- Part of a sprinkler's reversing gear: a trip wire pushes it across, and a spring snaps it over.
- Datum: axis of a 4.7 mm pin; z 0 at the spacer above the lever, x toward the body's stem at mid-travel. The pin's head is at z -10.
- Travel: 14 degrees each way, ended on the stem, which is 19 mm in diameter, crosses z 0 at x 25.8 and leans 8 degrees to the pin.
- Snap spring: 0.7 mm wire, pivots at (7.6, 3.1).
- Trip wire: turns on a rivet with a 2.2 mm tail, centred at (-2.0, -10.1, -3.2), its axis along (0.58, -0.80, -0.17). The wire swings 125 degrees and needs a stop at each end.
- Load: up to 2.1 N at the wire. Wet and gritty.
- Yearly need: 100,000.

Three directions meet here: a flat fork for the stem, two bearings on the pin, and a nearly upright face for the rivet. Folded strip does all three in one piece, and a progressive die suits the volume. It is 0.91 mm stainless 304 in a cold-rolled temper, with inside bends of 1.5 thicknesses.

The plate lies under the spacer. A back folds down from it and a foot folds in under it, so the pin passes through two 5 mm holes nearly 10 mm apart overall. That keeps the lever from tipping on its loose pin.

Two prongs reach round the stem, and their inner edges meet it 14 degrees either way; no separate stops are needed. A lip folded down by 100 degrees carries the rivet's 2.3 mm hole. A small tab on its end stops the trip wire when it is folded up; when it hangs down, the wire's own tail meets the underside of the plate, just behind the fork's inner edge. A 1.2 mm hole takes the spring's end.

The part in OpenSCAD (millimetres):

```openscad
// Trip lever. Its z 0 is the plate's underside, 0.91 below the brief's z 0.

$fn = 96;

TRIP_HOLE = 5;
THIN = 0.91;
BEND_R = 1.5;  // inner radius of a bend, in thicknesses
eps = 0.01;

// Corners are [x, y] or [x, y, fillet radius], holes are [x, y, diameter].
LEVER_PLATE = [[-4.4, 4.3], [-4.4, -4.3], [-1.3, -4.3, 0.5], [-0.1, -6], [6.9, -0.9], [8.3, 0.1, 0.6], [12.6, -7, 5], [12.6, -11.2, 3],
               [17.1, -15.9, 1], [19, -13.9, 1], [14.8, -9, 5], [14.8, 9, 5], [19, 13.9, 1], [17.1, 15.9, 1],
               [5, 4.3, 4]];
LEVER_BACK = [[8.6, 5.4], [0, 5.4]];
LEVER_FOOT = [[8.6, 8.5, 4.2], [0, 8.5, 4.2]];
LEVER_LIP = [[9.7, 0, 0.5], [9.7, -2.7, 1.8], [15.4, -2.7, 1.4], [15.4, -1], [15.4, 2], [15.4, 4.5, 2], [9, 4.5, 3], [6, 2.8, 3],
             [0, 2.4, 1]];  // carries the wire's riveted eye and the tab that stops it
LIP_FOLD = -100;  // leans the wire in under the lever's middle, where the sprinkler's arc stops push square to it both ways
LEVER_TAB = [[3, 1.1, 0.5], [0, 1.1, 0.5]];
LEVER_HOLES = [[0, 0, TRIP_HOLE], [7.6, 3.1, 1.2]];
FOOT_HOLE = [4.3, 4.4, TRIP_HOLE];
EYE_HOLE = [12.6, 0.5, 2.3];

function xy(corner) = [corner[0], corner[1]];
function unit(v) = v / norm(v);

// The arc that rounds a corner, as points from the edge before it to the edge after it.
function fillet(before, corner, after) =
    let (
        p = xy(corner),
        r = corner[2],
        u = unit(xy(before) - p),
        v = unit(xy(after) - p),
        half = acos(u * v) / 2,
        centre = p + unit(u + v) * r / sin(half),
        first = p + u * r / tan(half) - centre,
        start = atan2(first[1], first[0]),
        sweep = -sign(cross(u, v)) * (180 - 2 * half),
        steps = ceil($fn * abs(sweep) / 360)
    )
    [for (k = [0 : steps]) let (a = start + sweep * k / steps) centre + r * [cos(a), sin(a)]];

function outline(corners) =
    let (n = len(corners))
    [for (i = [0 : n - 1])
        each len(corners[i]) == 3
            ? fillet(corners[(i + n - 1) % n], corners[i], corners[(i + 1) % n])
            : [corners[i]]];

// A flange's corners: the bent edge lies on x, the rest follows.
function flange(corners, edge, rest) =
    [[0, 0], [norm(xy(corners[edge]) - xy(corners[edge + 1])), 0], each rest];

function bend_height(angle) = THIN * (angle > 0 ? 1 + BEND_R : -BEND_R);

module flat(corners, holes = []) {
    linear_extrude(height = THIN)
        difference() {
            polygon(outline(corners));
            for (hole = holes)
                translate(xy(hole)) circle(d = hole[2]);
        }
}

// Leads over a bend.
module across(angle) {
    height = bend_height(angle);
    translate([0, 0, height])
        rotate([angle, 0, 0])
            translate([0, 0, -height])
                children();
}

module bend(length, angle) {
    translate([0, 0, bend_height(angle)])
        rotate([90, 0, 90])
            rotate(angle > 0 ? -90 : 90)
                rotate_extrude(angle = angle)
                    translate([BEND_R * THIN, 0])
                        square([THIN, length]);
    // thin seams tie the bend to the flats at both ends
    for (end = [0, angle])
        across(end)
            translate([0, -eps, 0])
                cube([length, 2 * eps, THIN]);
}

// Bends the sheet along an edge of a flat and places the children beyond the bend.
module fold(corners, edge, angle) {
    start = xy(corners[edge + 1]);
    run = xy(corners[edge]) - start;
    translate([start[0], start[1], 0])
        rotate(atan2(run[1], run[0])) {
            bend(norm(run), angle);
            across(angle) children();
        }
}

back = flange(LEVER_PLATE, 0, LEVER_BACK);
foot = flange(back, 2, LEVER_FOOT);
lip = flange(LEVER_PLATE, 3, LEVER_LIP);
tab = flange(lip, 5, LEVER_TAB);

union() {
    flat(LEVER_PLATE, LEVER_HOLES);
    fold(LEVER_PLATE, 0, -90) {
        flat(back);
        fold(back, 2, -90) flat(foot, [FOOT_HOLE]);
    }
    fold(LEVER_PLATE, 3, LIP_FOLD) {
        flat(lip, [EYE_HOLE]);
        fold(lip, 5, 90) flat(tab);
    }
}
```
